How far a pipette may be filled depends on its dose setting, and this part sets that limit. It hangs under a fixed shelf, whose underside is zero, and turns with a selector spindle.
- **Spindle:** 6 mm across with a flat 2 mm from its axis, ends 2 mm below zero. It has a pilot for a 2.2 mm screw, and a gate mark up to 0.6 mm high, 2 mm off centre on the side away from the flat.
- **Carriage:** comes up from below with a post whose tip is 1.1 mm wide and 2.2 mm deep, at 7.3 mm radius. Empty, the tip is 52 mm below zero.
- **Travel wanted:** 50, 49, 49, 49 and 46 mm for settings 1 to 5, spaced 72°. At setting 1 the spindle's flat faces directly away from the post; each next setting turns the spindle anticlockwise, seen from above.

A thumb may hold the post against it with 30 N. Users turn the selector while the post is touching, and that must not jam. The room is 18.6 mm across. 15,000 a year.

Subtracting each travel from 52 mm puts the landing faces 2, 3, 3, 3 and 6 mm below the shelf. I make them as one ring on the underside of a disc 17.6 mm across, centred on the post's 7.3 mm radius.

Each setting has a flat of 16°. The post's tip covers about 9° of it, so a small error in angle does not change the filling. Ramps join the flats wherever the height changes. With upright steps the post would lock the selector; on a ramp it is eased down.

Acetal suits the sliding contact. At its narrowest the ring is 1.7 mm wide, so 30 N / (1.7 × 1.1 mm) is about 16 MPa. The disc has a D-shaped socket for the spindle and a 2.4 mm screw hole, and clears the shelf by 0.2 mm. A pocket 0.6 mm deep takes the gate mark. The five landing faces lie in one half of the injection mould, the socket and the pocket in the other, so an error in the mould's closing shifts all five travels alike.

The model, in build123d:

```python
"""Fill stop. Z points up; the shelf's underside, zero in the brief, is at Z = 99. The post stands at -Y."""

from build123d import *

RUN = 0.2
UP = (Align.CENTER, Align.CENTER, Align.MIN)
SHELF_Z = 99
PITCH = 1
TEETH = 49
RESERVE = 1
FILLS = [RESERVE + TEETH // setting * setting * PITCH for setting in range(1, 6)]
CLICK = 360 / len(FILLS)
SPINDLE_D = 6
SPINDLE_FLAT = 2
SPINDLE_Z = 97
SCREW_HOLE = 2.4
STOP_POST_R = 7.3
STOP_POST_TOP = 47
STOP_R = 8.8
STEP_FLAT = 16
SLEEVE_GATE_Y = -2
VESTIGE_W = 2
VESTIGE_H = 0.6


def turned(*points):
    """A solid of revolution about Z from (radius, z) points."""
    with BuildPart() as solid:
        with BuildSketch(Plane.XZ):
            Polygon(*points, align=None)
        revolve()
    return solid.part


# One flat a setting ends the filling at a whole number of doses plus the reserve; turned with the post touching, the ramps ease the carriage to the next
top, hub, lowest = SHELF_Z - RUN, SPINDLE_Z - 1.5, STOP_POST_TOP + FILLS[-1]
with BuildPart() as below_track:
    flats = [(CLICK * i + end * STEP_FLAT / 2, FILLS[i]) for i in range(-1, len(FILLS)) for end in (-1, 1)]
    for angle, fill in flats[1:-1]:
        with BuildSketch(Plane.XZ.rotated((0, 0, -90 - angle))), Locations((STOP_POST_R + 1, STOP_POST_TOP + fill)):
            Rectangle(6, 6, align=(Align.CENTER, Align.MAX))
    loft(ruled=True)
with BuildPart() as stop:
    add(turned((SCREW_HOLE / 2, hub), (4, hub), (4, SPINDLE_Z), (STOP_POST_R - 1, SPINDLE_Z), (STOP_POST_R - 0.85, lowest), (STOP_POST_R + 0.85, lowest),
               (STOP_POST_R + 1, SPINDLE_Z), (STOP_R, SPINDLE_Z), (STOP_R, top), (SCREW_HOLE / 2, top)))
    add(below_track.part, mode=Mode.SUBTRACT)
    with BuildSketch(Plane.XY.offset(SPINDLE_Z)):
        Circle(SPINDLE_D / 2 + 0.05)
        with Locations((0, SPINDLE_FLAT + 0.05)):
            Rectangle(SPINDLE_D, SPINDLE_D, align=(Align.CENTER, Align.MIN), mode=Mode.SUBTRACT)
    extrude(amount=top - SPINDLE_Z, mode=Mode.SUBTRACT)
    chamfer(stop.faces().sort_by(Axis.Z)[-1].edges(), 0.3)
    # Pocket under the gate on the spindle's end
    with Locations((0, SLEEVE_GATE_Y, SPINDLE_Z - VESTIGE_H)):
        Cylinder(VESTIGE_W / 2, VESTIGE_H, align=UP, mode=Mode.SUBTRACT)

result = stop.part
```
